- Cylinder and rear frame of a robot's pneumatic tong; 300 a year, 6 bar, dry hall.
- Datum: rear face, centreline, underside.
- Piston: 29.7 mm across, 7 long, with O-ring; axis 17.25 up. It travels 24 mm plus 2 in reserve.
- Cover, inserted from the front: 30.9 mm spigot, 32.4 x 1.2 flange, 5.5 long overall.
- Two plates, 6.5 thick and 15 apart, start at X 42, the lower flush with the underside. Each takes four M5 screws on 13 x 39 and two 4 mm dowels 41 apart, centred at X 54.5.
- Between the plates, a 31.1 mm wide wedge retracts to X 42.5. Lever tails from X 68 swing inward.
- Robot below: four M5 on 18 x 40, two 5 mm dowels 40 apart.
- Robot behind: 20 x 2 spigot, four M5 on 40 x 22, two 5 mm dowels 40 apart.
- Two M5 air fittings on top. Plugs close the other openings: M5 x 4 in the two rear ports, M3 x 3 in the drilling on top.

The block must seal, guide and carry, so I mill it from 7075-T6 and hone and hard-anodise the bore as its own running face.

- **Bore:** 30 mm, open to the front, with a 3.5 mm floor. The rear recess thins this floor to 1.5 mm over a 20 mm circle, where 6 bar bends it with about 0.75 × 0.6 × 10² / 1.5² = 20 MPa; 7075-T6 yields at some 500 MPa. At 34.5 mm height, the wall above and below thins to 1.75 mm where the cover seat is under pressure, at about 0.6 × 15.5 / 1.75 = 5 MPa.
- **Cover seat:** the bore widens to 31 mm over the front 6.8 mm, so the piston's ring passes clear of the front feed. Lead-ins at 30° protect the rings.
- **Arms:** two arms, 15 mm high, reach to X 67.5 between the plates. The throat between them is 32.6 mm wide, so the 32.4 mm cover passes. This leaves 0.7 mm beside the screw threads. The arm ends slant by 12° to clear the lever tails.
- **Air:** slanted drillings of 2.2 and 1.6 mm reach the two ends of the bore. Of the twin ports in the rear face, one also gives access for the long drilling.

CAD program (CadQuery, mm):

```python
"""Cylinder block."""

from math import radians, tan
import cadquery as cq

CORE = {3: 2.5, 4: 3.3, 5: 4.2}
POINT = 140
LEAD = 0.3
BLOCK_L, WIDTH, BLOCK_H = 42, 50, 34.5
PLATE_T = 6.5
GAP = 15
AXIS_Z = BLOCK_H / 2
ARM_END = 67.5
ARM_UNDERCUT = 12  # the lever tails swing in behind the arm ends
THROAT_W, THROAT_END = 32.6, 65.2  # between the arms, up to its lead-in: the cover passes through it
BORE_D, BORE_FLOOR = 30, 3.5  # H8, honed to Ra 0.4
COVER_BORE, COVER_BORE_H = 31, 6.8  # wider, so that the piston seal passes clear of the front feed
SEAL_ANGLE, SEAL_LEAD = 30, 0.4  # lead-ins for the O-rings
SEAL_LEAD_L = SEAL_LEAD / tan(radians(SEAL_ANGLE))
FLANGE_D, FLANGE_T = 32.5, 1.2
MOUNT_X, MOUNT_PITCH, MOUNT_SPAN = 21, 18, 40
MOUNT_D, MOUNT_CBORE_D, MOUNT_CBORE_H = 5.3, 9, 3.5  # for DIN 7984 M5; the rear two go in before the elbows
DOWEL_D, REAR_DOWEL_H = 5, 7  # H7, for ISO 8734 dowels
RECESS_D, RECESS_H = 20, 2
REAR_PITCH, REAR_THREAD_H, REAR_DRILL_H = 22, 6.2, 7.5  # four M5, their depth
PORT_X, PORT_Y, PORT_Z = 6.5, 14, 29.5
PORT_THREAD_H, PORT_DRILL_H = 5.2, 6.5  # ports M5 x 0.8, ISO 261, their depth
AIR_D = 2.5  # air drillings
PLUG_X = 32.5
PLUG_THREAD_H, PLUG_DRILL_H = 3.9, 6.5
FEEDS = [(PORT_X, 0.5 - PORT_Y, -10, 2.2), (PLUG_X - 0.5, PORT_Y, 20, 1.6)]
FEED_L, JIG_POINT = 14, 118
SCREW_X, SCREW_PITCH, SCREW_SPAN = 54.5, 13, 39
ARM_DOWEL_D = 4
ARM_DOWEL_SPAN = 41
REAM_UNDER = 0.01  # holes of the pressed pins, so that the smallest pin still grips


def grid(x, y, pitch_x, pitch_y):
    return [(x + i * pitch_x / 2, y + j * pitch_y / 2) for i, j in ((-1, -1), (1, -1), (1, 1), (-1, 1))]


def mirrored(side):
    """The counter-clockwise outline that has this side at +y."""
    return [(x, -y) for x, y in side] + side[::-1]


def point_h(d, angle):
    return d / 2 / tan(radians(angle / 2))


MOUNT_HOLES = grid(MOUNT_X, 0, MOUNT_PITCH, MOUNT_SPAN)
DOWEL_HOLES = [(MOUNT_X, side * MOUNT_SPAN / 2) for side in (-1, 1)]
TOP_PORTS = [(PORT_X, side * PORT_Y) for side in (-1, 1)]
ARM_SCREWS = grid(SCREW_X, 0, SCREW_PITCH, SCREW_SPAN)
ARM_DOWELS = [(SCREW_X, side * ARM_DOWEL_SPAN / 2) for side in (-1, 1)]
REAR_THREADS = grid(0, AXIS_Z, MOUNT_SPAN, REAR_PITCH)
REAR_DOWELS = [(side * MOUNT_SPAN / 2, AXIS_Z) for side in (-1, 1)]
REAR_PORTS = [(side * PORT_Y, PORT_Z) for side in (-1, 1)]


def drilling(d, depth, thread=0, thread_depth=0, point=POINT):
    """The room of a blind hole below z = 0, with its drill point and thread."""
    mouth = [(thread / 2, 0), (thread / 2, -thread_depth), (d / 2, -thread_depth)] if thread else [(d / 2, 0)]
    return (
        cq.Workplane("XZ")
        .polyline([(0, 0), *mouth, (d / 2, -depth), (0, -depth - point_h(d, point))])
        .close()
        .revolve(360, (0, 0, 0), (0, 1, 0))
        .val()
    )


def lead_in(d, size=LEAD):
    """The chamfer at the mouth of a hole below z = 0."""
    return cq.Solid.makeCone(d / 2 + size, d / 2, size, cq.Vector(0, 0, 0), cq.Vector(0, 0, -1))


def block_outline():
    notch_y = THROAT_W / 2 - 3
    notch_x = ARM_END - (WIDTH / 2 - notch_y) * tan(radians(ARM_UNDERCUT))
    return mirrored([(0, WIDTH / 2), (ARM_END, WIDTH / 2), (notch_x, notch_y)])


top = cq.Workplane("XY", origin=(0, 0, BLOCK_H))
cbore_floor = cq.Workplane("XY", origin=(0, 0, BLOCK_H - MOUNT_CBORE_H))
arm_top = cq.Workplane("XY", origin=(0, 0, PLATE_T + GAP))
bottom = cq.Workplane(cq.Plane((0, 0, 0), (1, 0, 0), (0, 0, -1)))


def on_top(tool, points):
    return top.pushPoints(points).eachpoint(lambda loc: tool.moved(loc), True)


def on_rear(tool, points):
    return cq.Workplane("ZY").pushPoints([(z, y) for y, z in points]).eachpoint(lambda loc: tool.moved(loc), True)


block = cq.Workplane("XY").box(BLOCK_L, WIDTH, BLOCK_H, centered=(False, True, False))
arms = cq.Workplane("XY", origin=(0, 0, PLATE_T)).polyline(block_outline()).close().extrude(GAP)
# The throat between the arms
throat = (
    cq.Workplane("XY")
    .polyline(
        mirrored(
            [
                (BLOCK_L, THROAT_W / 2),
                (THROAT_END, THROAT_W / 2),
                (ARM_END, THROAT_W / 2 + ARM_END - THROAT_END),
            ]
        )
    )
    .close()
    .extrude(BLOCK_H)
)
block = block.union(arms).cut(throat)
block = block.copyWorkplane(arm_top).pushPoints(ARM_SCREWS).hole(5)
block = (
    block.copyWorkplane(arm_top)
    .pushPoints(ARM_DOWELS)
    .cskHole(ARM_DOWEL_D - REAM_UNDER, ARM_DOWEL_D - REAM_UNDER + 2 * LEAD, 90)
)

# Cylinder bore with the seat of the cover
bore = (
    cq.Workplane("XY", origin=(0, 0, AXIS_Z))
    .polyline(
        [
            (BORE_FLOOR, 0),
            (BORE_FLOOR, BORE_D / 2),
            (BLOCK_L - COVER_BORE_H - SEAL_LEAD_L, BORE_D / 2),
            (BLOCK_L - COVER_BORE_H, BORE_D / 2 + SEAL_LEAD),
            (BLOCK_L - COVER_BORE_H, COVER_BORE / 2),
            (BLOCK_L - FLANGE_T - SEAL_LEAD_L, COVER_BORE / 2),
            (BLOCK_L - FLANGE_T, COVER_BORE / 2 + SEAL_LEAD),
            (BLOCK_L - FLANGE_T, FLANGE_D / 2),
            (BLOCK_L, FLANGE_D / 2),
            (BLOCK_L, 0),
        ]
    )
    .close()
    .revolve(360, (0, 0, 0), (1, 0, 0))
)
block = block.cut(bore)

# Broad mounting face
block = block.copyWorkplane(top).pushPoints(MOUNT_HOLES).hole(MOUNT_CBORE_D, MOUNT_CBORE_H)
block = block.copyWorkplane(cbore_floor).pushPoints(MOUNT_HOLES).cskHole(MOUNT_D, MOUNT_D + 2 * LEAD, 90)
block = block.copyWorkplane(bottom).pushPoints(DOWEL_HOLES).cskHole(DOWEL_D, DOWEL_D + 2 * LEAD, 90)

# Rear mounting face
recess = cq.Workplane("ZY", origin=(0, 0, AXIS_Z)).circle(RECESS_D / 2).extrude(-RECESS_H)
block = block.cut(recess).cut(on_rear(lead_in(RECESS_D), [(0, AXIS_Z)]))
block = block.cut(on_rear(drilling(CORE[5], REAR_DRILL_H, 5, REAR_THREAD_H), REAR_THREADS))
block = block.cut(on_rear(drilling(DOWEL_D, REAR_DOWEL_H), REAR_DOWELS))
block = block.cut(on_rear(lead_in(DOWEL_D), REAR_DOWELS))

# Air: the ports at -Y feed the rear chamber, those at +Y the front chamber
port = drilling(CORE[5], PORT_DRILL_H, 5, PORT_THREAD_H)
block = block.cut(on_top(port, TOP_PORTS)).cut(on_rear(port, REAR_PORTS))
block = block.cut(on_rear(drilling(AIR_D, PLUG_X), REAR_PORTS[1:]))
block = block.cut(on_top(drilling(CORE[3], PLUG_DRILL_H, 3, PLUG_THREAD_H, JIG_POINT), [(PLUG_X, PORT_Y)]))
for x, y, lean, d in FEEDS:
    # starts above the face, so that the leaning drill clears its whole mouth
    feed = cq.Workplane(obj=drilling(d, d + FEED_L, point=JIG_POINT)).translate((0, 0, d))
    block = block.cut(feed.rotate((0, 0, 0), (0, 1, 0), -lean).translate((x, y, BLOCK_H)))

result = block
```
